A robot's overhead beam rests on a column of two upright members, side by side and welded together along their joint. Design the right-hand one, which carries no cables. Measure x from the joint plane and z from the foot plate's top.
- It stands between the foot plate and a head plate whose underside is at z = 4,980.
- M20 bolts in the head plate stand at x = 245 and need spanner room.
- Gussets 12 mm thick are welded to the front and back faces at x = 130, at both ends.
- An electrical box behind the column needs M6 threads at x = 150, z = 1,020 and 1,350. An earth screw needs M6 at x = 60, z = 1,175.
- Together the pair takes 30 kN downward. In an emergency stop it also takes 25 kN sideways at the head, with a 30 kN m moment.
- It stands in a dusty factory hall; 25 a year.

The sideways stop governs. At the foot it gives 25 kN × 4.98 m + 30 kN m = 155 kN m on the pair.

I use S355 hollow section, 200 × 400 with a 6 mm wall, with the 400 side along the joint. Two of them welded together have I = 2.39 × 10⁸ mm⁴ across the column, so the stress is 155 × 10⁶ × 200 / (2.39 × 10⁸) = 130 MPa. The downward load adds about 2 MPa. The outer face is at x = 200, which leaves 45 mm to the bolts' centres.

The tube is sawn square to 4,980 mm, to be welded to the plates. The 6 mm wall takes the three M6 threads directly, one diameter deep, which is enough for a light box and an earth lug. No inserts or welded nuts are needed. Paint follows after welding, with the three threads plugged and a 20 mm circle round the earth screw masked, so that its lug lies on bare steel.

CAD program (build123d, mm):

```python
"""Column tube. x = 0 is its middle, 100 mm from the joint plane; z = 0 is the foot plate's top."""

from build123d import *

RIGHT = Vector(1, 0, 0)
BACK = Vector(0, 1, 0)


def grid(xs, ys, zs):
    """Every point that these coordinates make; each is a number or several."""
    xs, ys, zs = (v if isinstance(v, (tuple, list)) else [v] for v in (xs, ys, zs))
    return [Vector(x, y, z) for x in xs for y in ys for z in zs]


def both(half, middle=0):
    return middle - half, middle + half


def moved(spots, by):
    return [p + by for p in spots]


DRILL_POINT = 0.3  # height of a 118 degree point over its diameter
BEAM = Vector(0, 0, 5350)
BEAM_H = 300
SUPPORT_Y = (2255, 9400)  # along the beam: this column, and the beam's other support
TUBE_W, TUBE_D, TUBE_WALL, TUBE_R = 200, 400, 6, 16
HEAD_T = 20
BEAM_PAD_T = 25
HEAD_Z = BEAM.Z - BEAM_H - BEAM_PAD_T - HEAD_T
COLUMN_FOOT = (900, 900, 25)
INLET_Z = (1020, 1400)
INLET_X = -100
SOCKET_Z = (1300, 1200)
AIR_Z = 1100
INLET_SCREWS = grid(both(150), TUBE_D / 2, both(165, sum(INLET_Z) / 2))
CABLE_HOLE = 80
HAND_HOLE = 90
HAND_SCREWS = grid(both(62), both(62), 0)
COLUMN_HAND_HOLE = Vector(INLET_X, SUPPORT_Y[0] + TUBE_D / 2, 4680)
COLUMN_EARTH = Vector(60, TUBE_D / 2, 1200)


def facing(at, way, x_dir=None):
    """A place whose z points the given way."""
    return Location(Plane(origin=at, x_dir=x_dir, z_dir=way))


def boss(spots, way, d, length, mode=Mode.ADD):
    """Cylinders that stand on these spots."""
    with Locations(*[facing(p, way) for p in spots]):
        Cylinder(d / 2, length, align=(Align.CENTER, Align.CENTER, Align.MIN), mode=mode)


def drill(spots, way, d, depth, point=False):
    """Holes in a face that looks the given way."""
    boss(spots, -way, d, depth, Mode.SUBTRACT)
    if point:
        with Locations(*[facing(p - way * depth, -way) for p in spots]):
            Cone(d / 2, 0, DRILL_POINT * d, align=(Align.CENTER, Align.CENTER, Align.MIN), mode=Mode.SUBTRACT)


def hollow_section(plane, width, height, wall, radius, length):
    with BuildSketch(plane) as section:
        RectangleRounded(width, height, radius)
        RectangleRounded(width - 2 * wall, height - 2 * wall, radius - wall, mode=Mode.SUBTRACT)
    extrude(section.sketch, length)


def placed(place, spots):
    return [(place * Pos(p)).position for p in spots]


DUCT_HOLES = grid(INLET_X, SUPPORT_Y[0] + TUBE_D / 2, SOCKET_Z + (AIR_Z,))
COLUMN_HAND_PLACE = facing(COLUMN_HAND_HOLE, BACK, RIGHT)


def support_tube(length, duct=False):
    with BuildPart() as tube:
        hollow_section(Plane.XY, TUBE_W, TUBE_D, TUBE_WALL, TUBE_R, length)
        if duct:  # the cables and the hose enter here
            back = -Vector(INLET_X, SUPPORT_Y[0], COLUMN_FOOT[2])
            drill(moved(DUCT_HOLES, back), BACK, CABLE_HOLE, TUBE_WALL)
            drill([COLUMN_HAND_HOLE + back], BACK, HAND_HOLE, TUBE_WALL)
            drill(moved(placed(COLUMN_HAND_PLACE, HAND_SCREWS), back), BACK, 6, TUBE_WALL)
    return tube.part


side = 1

with BuildPart() as tube:
    add(support_tube(HEAD_Z - COLUMN_FOOT[2], duct=side < 0))
    spots = [p - Vector(side * TUBE_W / 2, 0, COLUMN_FOOT[2]) for p in INLET_SCREWS + [COLUMN_EARTH] if p.X * side > 0]
    drill(spots, BACK, 6, TUBE_WALL)

result = tube.part
```
